The arm of a 25 kg cm servo turns shaft torque into a pull on a link. The user fits and removes it, and it must sit on the shaft without play. Datum: underside of the arm's hub on the shaft axis, z up, links toward +x.
- Shaft: 25 V-shaped teeth, 5.9 mm over the tips and 5.3 at the roots, reaching up to z = 3.4. It has an M3 thread in its end.
- Centre screw: M3 x 5, head 5.5 across and 2 high. It needs at least 3.5 mm of thread in the shaft.
- Links: M3 screws at x = 20.5 and 24.5.
- Load: 2.45 N m at stall either way, so 100 N at the outer hole; 0.8 N m in normal work.
- Servo case: top face at z = -1.2.
- Outdoors, wet.
- 100,000 a year, one with each servo.

A plain splined socket needs clearance to go on, and that clearance becomes play. So the socket is cut 0.05 mm a side larger than the shaft, and the hub is slit from its back to a 3.2 mm hole at x = 9.2. Two M2 screws at x = ±5, from opposite sides, close both halves on the teeth.

6061-T6 flat bar is milled, broached, drilled and tapped. Moulded plastic would be cheaper, but the clamp needs threads that hold.

The socket is blind: teeth that ran right up to the web above it couldn't be broached to their full depth, as the broach would have no room to run out or shed its chips. So a groove 6.2 mm across, 0.1 mm a side wider than the teeth, is milled under the web before broaching, from z = 2.8 to 3.4. That leaves 2.4 mm of full teeth above the chamfered mouth. The slit crosses the socket on both sides and takes two of the 25 loaded flanks. At stall the other 23 carry 2.45 N m / 2.8 mm = 875 N on 23 x 0.25 x 2.4 = 13.8 mm², about 63 MPa, which is still far below yield.

The hub is 15 mm across and 6 high, which gives the screws room beside the socket. Above the 3.4 mm socket a 1 mm web takes the centre screw, and its 5 mm then reaches 4 mm into the shaft.

The arm is 6.6 wide and 3 thick. At the slit's end hole, 100 N x 15.3 mm over 21 mm³ gives about 73 MPa, far below yield. An 8 mm radius blends arm and hub. Round the link holes the arm thickens to 5 mm, so the M3 screws have more length to bear on.

The model, in CadQuery:

```python
"""Horn."""

import math
import cadquery as cq

SPLINE_TEETH, SPLINE_D, SPLINE_ROOT_D, SPLINE_LAND = 25, 5.9, 5.3, 0.15  # the standard 25T servo spline
EDGE = 0.15
M3 = 3
M2 = 2
M2_CLEAR_D = 2.2
HUB_D, HORN_H, ARM_W, ARM_T, PAD_T, BLEND_R, HUB_END_X = 15, 6, 6.6, 3, 5, 8, 7.5
LINK_HOLES, ARM_L, PAD_X = (20.5, 24.5), 27.8, 17.6
SOCKET_H, SOCKET_PLAY, HEAD_WELL_D, HEAD_WELL_H, M3_CLEAR_D = 3.4, 0.05, 8.4, 1.6, 3.2
SOCKET_RUN_OUT_D, SOCKET_RUN_OUT_H = 6.2, 0.6  # a groove under the web, where the socket's broach runs out
SLIT_W, SLIT_END_X, SLIT_END_D, HORN_EDGE = 0.6, 9.2, M3_CLEAR_D, 0.25
CLAMP_X = 5
CLAMP_Z = 2.7
CLAMP_SEAT_Y = 3.6
CLAMP_SEAT_D = 4


def polar(r, angle):
    return r * math.cos(angle), r * math.sin(angle)


def spline_points(play=0):
    """The V serrations of the output's spline, or with play those of the horn's socket."""
    pitch, land = 2 * math.pi / SPLINE_TEETH, SPLINE_LAND / SPLINE_D
    tip, root = SPLINE_D / 2 + play, SPLINE_ROOT_D / 2 + play
    return [polar(r, k * pitch + turn) for k in range(SPLINE_TEETH) for r, turn in ((tip, -land), (tip, land), (root, pitch / 2 - land), (root, pitch / 2 + land))]


def clamp_seat(way):
    """The plane on which a clamp screw's head bears: one on each side of the spline, facing opposite ways."""
    return cq.Plane(origin=(way * CLAMP_X, -way * CLAMP_SEAT_Y, CLAMP_Z), xDir=(1, 0, 0), normal=(0, -way, 0))


horn = (
    cq.Workplane("XY")
    .circle(HUB_D / 2)
    .extrude(HORN_H)
    .moveTo((ARM_L - ARM_W / 2) / 2, 0)
    .slot2D(ARM_L + ARM_W / 2, ARM_W)
    .extrude(HORN_H)
    .edges("|Z")
    .edges("<X")
    .fillet(BLEND_R)
    .faces(">Z")
    .edges()
    .chamfer(HORN_EDGE)
)

# the arm is thinner than the hub, and keeps a pad under the link holes
under_arm = cq.Workplane("XY", origin=(HUB_END_X, 0, 0)).box(ARM_L, HUB_D, HORN_H - ARM_T, centered=(False, True, False))
pad = (
    cq.Workplane("XY", origin=((PAD_X + ARM_L) / 2, 0, HORN_H - PAD_T))
    .slot2D(ARM_L - PAD_X, ARM_W)
    .extrude(PAD_T - ARM_T)
)
horn = (
    horn.cut(under_arm)
    .union(pad)
    .faces(">Z")
    .workplane(origin=(0, 0, HORN_H))
    .pushPoints([(x, 0) for x in LINK_HOLES])
    .cskHole(M3, M3 + 2 * EDGE, 90)
)

# socket for the 25T spline, with its broach's run-out, and the centre screw's well
socket = cq.Workplane("XY").polyline(spline_points(SOCKET_PLAY)).close().extrude(SOCKET_H)
run_out = cq.Workplane("XY", origin=(0, 0, SOCKET_H)).circle(SOCKET_RUN_OUT_D / 2).extrude(-SOCKET_RUN_OUT_H)
horn = (
    horn.cut(socket)
    .cut(cq.Solid.makeCone(SPLINE_D / 2 + EDGE, SPLINE_D / 2 + EDGE - 0.6, 0.6))
    .cut(run_out)
    .faces(">Z")
    .workplane(origin=(0, 0, HORN_H))
    .cboreHole(M3_CLEAR_D, HEAD_WELL_D, HEAD_WELL_H)
    .cut(cq.Solid.makeCone(HEAD_WELL_D / 2, HEAD_WELL_D / 2 + HORN_EDGE, HORN_EDGE, cq.Vector(0, 0, HORN_H - HORN_EDGE)))
)

# the slit, ending in a hole, and the two screws across it
slit = cq.Workplane("XY", origin=(-HUB_D, 0, 0)).box(SLIT_END_X + HUB_D, SLIT_W, HORN_H, centered=(False, True, False))
horn = (
    horn.faces(">Z")
    .workplane(origin=(SLIT_END_X, 0, HORN_H))
    .cskHole(SLIT_END_D, SLIT_END_D + 2 * HORN_EDGE, 90)
    .cut(slit)
)
for way in (1, -1):
    seat = clamp_seat(way)
    horn = (
        horn.cut(cq.Workplane(seat).circle(CLAMP_SEAT_D / 2).extrude(HUB_D / 2))
        .cut(cq.Workplane(seat).circle(M2_CLEAR_D / 2).extrude(-CLAMP_SEAT_Y))
        .cut(cq.Workplane(seat).circle(M2 / 2).extrude(-HUB_D))
    )

result = horn
```
